Please design the piece that holds an inspection camera off its post. Each machine has four, so 40 a year.

Take the camera's upright optical axis as zero.
- The camera is 29 mm square, 42 mm high and weighs 170 g with its lens. The side face at 14.5 mm has two M3 threads, one above the other, 20 mm apart and 5 mm deep; a screw may go 4 mm in.
- The post is a flat plate 80 mm wide and 12 mm thick. M5 screws come through it from behind, side by side, 26 mm apart, and stand out by up to 9.5 mm.
- Below the camera hangs a ring light, 135 mm across on two of the four and 95 mm on the others, centred on the axis. It must clear the post.
- One camera rides on an axis that accelerates at about 5 m/s².
- The picture must not shake.

The larger ring light settles the length. Its radius is 67.5 mm, so I put the post's face at 70.5 mm, which leaves 3 mm. From the camera's side at 14.5 mm, that makes the arm 56 mm long.

A solid block of 6061, 40 mm wide and 36 mm high, is simple to mill and very stiff for 170 g. A bent bracket would be lighter but would spring on the moving axis.

The post end has two M5 threads, 26 mm apart. The camera end needs M3 screws through the whole length, and stock screws are too short for that. I counterbore 40 mm deep from the post end, which leaves 16 mm under the heads. M3 x 20 screws then reach exactly 4 mm into the camera. These holes lie 10 mm above and below the middle, clear of the M5 threads. The block is anodised.

A plain block couldn't be screwed to anything, so the program cuts all four holes, from the post end: two 3.4 mm holes right through, 10 mm above and below the middle, counterbored 6.5 mm wide and 40 mm deep; and two M5 threads 11 mm deep, 13 mm to either side of the middle. The post's screws go in up to 9.5 mm, which leaves 1.5 mm of thread beyond their ends.

CAD program (CadQuery, mm):

```python
"""Camera arm, centred on its origin. The post is toward +x; the camera's upright optical axis is at x = -42.5."""

import cadquery as cq

CAMERA_ARM = (56, 40, 36)  # the piece's envelope, centred on its origin

post_end = CAMERA_ARM[0] / 2

# all from the post end: M3 screws into the camera, and threads for the post's M5 screws
piece = (
    cq.Workplane("XY")
    .box(*CAMERA_ARM)
    .copyWorkplane(cq.Workplane("YZ", origin=(post_end, 0, 0)))
    .pushPoints([(0, side * 10) for side in (-1, 1)])
    .cboreHole(3.4, 6.5, 40)
)

r, deep = 5 / 2, 11
core, drilled = 4.2 / 2, 12.6
thread = (
    cq.Workplane("XY", origin=(post_end, 0, 0))
    .polyline([(0, 0), (0, r), (-deep, r), (-deep, core), (-drilled, core), (-drilled - 0.6 * core, 0)])
    .close()
    .revolve(360, (0, 0, 0), (1, 0, 0))
)
for side in (-1, 1):
    piece = piece.cut(thread.translate((0, side * 13, 0)))

result = piece
```
